Each side of a toy bug's head carries a big round eye, and this piece holds it. A bought self-adhesive eye, 17 mm across on a flat 0.5 mm card with a 3.3 mm dome, sticks to its outer face; on the head a peg 3.5 mm thick and 3.2 long stands on a flat floor, and around it the head is hollowed to a sphere of 10.3 mm radius centred 8.9 above that floor. A child pushes it on by thumb and presses the eye down, and nothing else loads it. We need 200,000 a year.

The hollow in the head asks for a ball, so the cup is a sphere of 10 mm radius on the same centre, with 0.3 all round. It is an ABS moulding with a 1.3 wall, which the ledge for the eye thickens to 2.3 near the rim; a shallow sink may show there. It parts at the equator, where the line hardly shows.

A card pressed by a thumb would sag over an open bowl. It rests on a ledge about 1 mm wide, six 1 mm ribs and the central hub, all 8.7 above the floor. The mouth is 17.3 there, and the lip stands 1.2 over the seat, so the card's edge is hidden and hard to pick at.

The hub is 5.7 thick with a 3.6 hole. Near the floor three ribs narrow it to 3.4 over 2.4 mm, and they crush on the peg.

The part in FreeCAD (millimetres):

```python
"""Eye cup."""

import math
import FreeCAD as App
import Part
from FreeCAD import Vector

WALL = 1.3
CORE_DRAFT = 0.6  # on the six ribs under the card
RIB = 1.0
LEAD_IN = 0.3
SLIP, PRESS = 0.1, 0.1  # a socket is SLIP larger than its pin, and PRESS smaller over its ribs, which a thumb's push crushes
CRUSH_W, CRUSH_L = 0.25, 2.4
END_PLAY = 0.15
EYE_PEG_D = 3.5
CUP_R, CUP_CENTRE, CUP_LIP, CUP_HUB_D = 10, 8.9, 1.0, 5.7
CUP_LEDGE_R, CUP_RIBS = 7.7, 6  # a ledge and ribs carry the eye's card
EYE_D = 17
EYE_SEAT = 8.7

ORIGIN, Z = Vector(0, 0, 0), Vector(0, 0, 1)


def slope(degrees):
    return math.tan(math.radians(degrees))


def polar(shape, count):
    """Copies of a shape, evenly spaced around Z."""
    return [shape.rotated(ORIGIN, Z, i * 360 / count) for i in range(count)]


def arc(start, end, centre, radius):
    """The shorter arc from start to end."""
    middle = centre + ((start - centre) + (end - centre)).normalize() * radius
    return Part.Arc(start, middle, end).toShape()


def revolved(edges):
    return Part.Face(Part.Wire(edges)).revolve(ORIGIN, Z, 360)


def crush_ribs(size, start, end):
    """Three ribs along Z that grip a round pin of this size."""
    rib = Part.makeBox(2 * LEAD_IN, CRUSH_W, end - start, Vector(size / 2 - LEAD_IN, -CRUSH_W / 2, start))
    pin = Part.makeCylinder((size - PRESS) / 2, end - start + 2, Vector(0, 0, start - 1))
    return polar(rib.cut(pin), 3)


def bore(diameter, mouth, floor):
    """A round hole up along Z with a lead-in at its mouth."""
    radius = diameter / 2
    points = [(0, mouth), (radius + LEAD_IN, mouth), (radius, mouth + LEAD_IN), (radius, floor), (0, floor), (0, mouth)]
    return revolved(Part.makePolygon([Vector(x, 0, z) for x, z in points]).Edges)


def rib_outline(z, grow):
    """The outline of the rib on +X at this height, grown on all sides."""
    length = CUP_R - 2 * RIB - LEAD_IN
    x0, x1 = CUP_R / 2 + RIB - length / 2 - grow, CUP_R / 2 + RIB + length / 2 + grow
    y = RIB / 2 + grow
    return Part.makePolygon([Vector(x0, -y, z), Vector(x1, -y, z), Vector(x1, y, z), Vector(x0, y, z), Vector(x0, -y, z)])


mouth, inner = EYE_D / 2 + END_PLAY, CUP_R - WALL
centre = Vector(0, 0, CUP_CENTRE)

rib = Part.makeLoft([
    rib_outline(WALL / 2, (EYE_SEAT - WALL / 2) * slope(CORE_DRAFT)),
    rib_outline(EYE_SEAT, 0),
], True, True)
sphere = Part.makeSphere(CUP_R - WALL / 2, centre)
sphere.rotate(centre, Z, 180 / CUP_RIBS)
ribs = polar(rib.common(sphere), CUP_RIBS)

flat, equator = Vector(math.sqrt(CUP_R ** 2 - CUP_CENTRE ** 2), 0, 0), Vector(CUP_R, 0, CUP_CENTRE)
lip = Vector(CUP_R - CUP_LIP, 0, CUP_CENTRE + CUP_LIP)
floor = Vector(math.sqrt(inner ** 2 - (CUP_CENTRE - WALL) ** 2), 0, WALL)
seat = Vector(CUP_LEDGE_R - 0.1, 0, CUP_CENTRE - math.sqrt(inner ** 2 - (CUP_LEDGE_R - 0.1) ** 2))
edges = [
    arc(flat, equator, centre, CUP_R),
    arc(equator, lip, Vector(CUP_R - CUP_LIP, 0, CUP_CENTRE), CUP_LIP),
]
edges += Part.makePolygon([
    lip,
    Vector(mouth + 0.1, 0, lip.z),
    Vector(mouth, 0, EYE_SEAT),
    Vector(CUP_LEDGE_R, 0, EYE_SEAT),
    seat,
]).Edges
edges.append(arc(seat, floor, centre, inner))
edges += Part.makePolygon([
    floor,
    Vector(CUP_HUB_D / 2 + 0.1, 0, WALL),
    Vector(CUP_HUB_D / 2, 0, EYE_SEAT),
    Vector(0, 0, EYE_SEAT),
    ORIGIN,
    flat,
]).Edges

cup = revolved(edges)
cup = cup.multiFuse(ribs).removeSplitter()
cup = cup.cut(bore(EYE_PEG_D + SLIP, 0, EYE_SEAT))
cup = cup.multiFuse(crush_ribs(EYE_PEG_D, LEAD_IN, LEAD_IN + CRUSH_L)).removeSplitter()

result = cup
Part.show(result)
```
